Each of a toy robot's three light sensors needs a small carrier that a child can turn by hand. It clips onto a silicone grommet, whose axis is the datum: neck 7.6 mm across, groove 1.6 mm wide, flanges 12 mm across. On it go a phototransistor, which stands some 15 mm off on its own two 0.5 mm leads (2.54 mm apart at the lens), and two wires, 1.2 mm across the insulation and 0.5 mm across the bare strands. Two of the grommets are fixed; the third turns with its carrier through a notch in a larger board, which is 2.6 mm wide at its end, 6.3 mm from the axis. Turning takes up to 20 N·mm, the supply is 9 V at under 1 mA, and beginners do the soldering. 15,000 a year.

It is both clip and circuit, so it is a routed FR4 board, 1.6 mm thick to fill the groove.

The shape is a C. Its 7.2 mm bore squeezes the 7.6 mm neck, and on the two fixed grommets that friction keeps the aim. FR4 does not spring open, so the soft neck is pinched through the 6.2 mm mouth, which flares outward and has rounded tips. The rim's radius is 6 mm, level with the grommet's flanges, and clears the notch's end by at least 0.3 mm.

Opposite the mouth, four lobes carry 0.9 mm holes on a 7.3 mm radius, 25 degrees apart. The phototransistor takes the outer two, 8.9 mm apart, so its leads spread into a triangle that is stiff sideways. The wires take the inner two, 3.2 mm apart. The lobes reach 8.8 mm from the axis and cannot enter the notch, so they limit the upward swing there.

Bare FR4 would take no solder and join no lead to its wire, so the board carries copper, 0.035 mm thick and alike on both faces. Each lobe has a plated hole with a 1.8 mm pad, and a 0.8 mm track under the solder mask runs from each outer pad to the inner one beside it. The two inner pads stay apart, by 1.4 mm. All the copper lies at least 0.4 mm outside the grommet's flanges, so it adds nothing to the thickness in the groove.

The part in FreeCAD (millimetres):

```python
"""Sensor board."""

import FreeCAD as App
import Part
from FreeCAD import Vector
from math import acos, cos, degrees, radians, sin, sqrt

PCB_T = 1.6
HOLE_D = 0.9  # after plating
PAD_D, TRACK_W, COPPER_T = 1.8, 0.8, 0.035  # solder mask covers the tracks
GROMMET_D = 12
RING_BORE, RING_GAP, RING_FLARE, RING_TIP_R = 7.2, 6.2, 1.2, 0.6
PAD_CIRCLE, PAD_STEP, LOBE_R, LOBE_BLEND = 7.3, 25, 1.5, 1
PAD_ANGLES = [PAD_STEP * (k - 1.5) for k in range(4)]


def polar(length, angle):
    return Vector(length * cos(radians(angle)), length * sin(radians(angle)), 0)


RING_PADS = [polar(PAD_CIRCLE, a) for a in PAD_ANGLES]


def arc(centre, start, end):
    """The shorter arc round centre from start to end."""
    middle = (start - centre) + (end - centre)
    middle.normalize()
    return Part.Arc(start, centre + middle * (start - centre).Length, end).toShape()


def below(point):
    return Vector(point.x, -point.y, 0)


def sensor_board_outline():
    """A C that snaps round the grommet's neck, with four pad lobes opposite its mouth."""
    origin = Vector(0, 0, 0)
    ring_r = GROMMET_D / 2
    reach = LOBE_R + LOBE_BLEND

    # centres of the blends between the lobes, and between the outer lobes and the ring
    half = radians(PAD_STEP / 2)
    between = PAD_CIRCLE * cos(half) + sqrt(reach**2 - (PAD_CIRCLE * sin(half))**2)
    side = ring_r + LOBE_BLEND
    side_angle = PAD_ANGLES[-1] + degrees(acos((side**2 + PAD_CIRCLE**2 - reach**2) / (2 * side * PAD_CIRCLE)))
    blends = [polar(side, -side_angle)]
    blends += [polar(between, a + PAD_STEP / 2) for a in PAD_ANGLES[:-1]]
    blends.append(polar(side, side_angle))

    # flared mouth, with rounded tips
    bore_end = Vector(-sqrt((RING_BORE / 2)**2 - (RING_GAP / 2)**2), RING_GAP / 2, 0)
    throat = Vector(-RING_BORE / 3, RING_GAP / 2, 0)
    flare = Vector(-GROMMET_D / 2, RING_GAP / 2 + RING_FLARE, 0) - throat
    flare.normalize()
    normal = Vector(flare.y, -flare.x, 0)
    height = throat.dot(normal) + RING_TIP_R
    tip = normal * height + flare * sqrt((ring_r - RING_TIP_R)**2 - height**2)
    flare_end = tip - normal * RING_TIP_R
    rim = tip * (ring_r / (ring_r - RING_TIP_R))

    start = polar(ring_r, -side_angle)
    edges = [arc(origin, below(rim), start)]
    for pad, before, after in zip(RING_PADS, blends[:-1], blends[1:]):
        lobe_start = pad + (before - pad) * (LOBE_R / reach)
        lobe_end = pad + (after - pad) * (LOBE_R / reach)
        edges += [arc(before, start, lobe_start), arc(pad, lobe_start, lobe_end)]
        start = lobe_end
    ring_start = polar(ring_r, side_angle)
    edges += [
        arc(blends[-1], start, ring_start),
        arc(origin, ring_start, rim),
        arc(tip, rim, flare_end),
        Part.LineSegment(flare_end, throat).toShape(),
        Part.LineSegment(throat, bore_end).toShape(),
        Part.Arc(bore_end, Vector(RING_BORE / 2, 0, 0), below(bore_end)).toShape(),
        Part.LineSegment(below(bore_end), below(throat)).toShape(),
        Part.LineSegment(below(throat), below(flare_end)).toShape(),
        arc(below(tip), below(flare_end), below(rim)),
    ]
    return Part.Face(Part.Wire(edges))


def copper_outline():
    """A pad round each hole, and a track from each outer pad to the inner one beside it."""
    x = PAD_CIRCLE * cos(radians(PAD_STEP / 2))
    y = PAD_CIRCLE * sin(radians(PAD_STEP / 2))
    track_end = y - sqrt((PAD_D / 2)**2 - (TRACK_W / 2)**2)
    outer = Vector(x + TRACK_W / 2, track_end, 0)
    inner = Vector(x - TRACK_W / 2, track_end, 0)
    face = Part.Face(Part.Wire([
        Part.Arc(outer, Vector(x, y + PAD_D / 2, 0), inner).toShape(),
        Part.LineSegment(inner, below(inner)).toShape(),
        Part.Arc(below(inner), Vector(x, -y - PAD_D / 2, 0), below(outer)).toShape(),
        Part.LineSegment(below(outer), outer).toShape(),
    ]))
    return [face.rotated(Vector(0, 0, 0), Vector(0, 0, 1), side * PAD_STEP) for side in (1, -1)]


board = sensor_board_outline().extrude(Vector(0, 0, PCB_T))
copper = [
    face.translated(Vector(0, 0, -COPPER_T)).extrude(Vector(0, 0, PCB_T + 2 * COPPER_T))
    for face in copper_outline()
]  # stands proud of both faces
board = board.fuse(copper).removeSplitter()
holes = [
    Part.makeCylinder(HOLE_D / 2, PCB_T + 2, Vector(pad.x, pad.y, -1))
    for pad in RING_PADS
]

result = board.cut(holes)
Part.show(result)
```
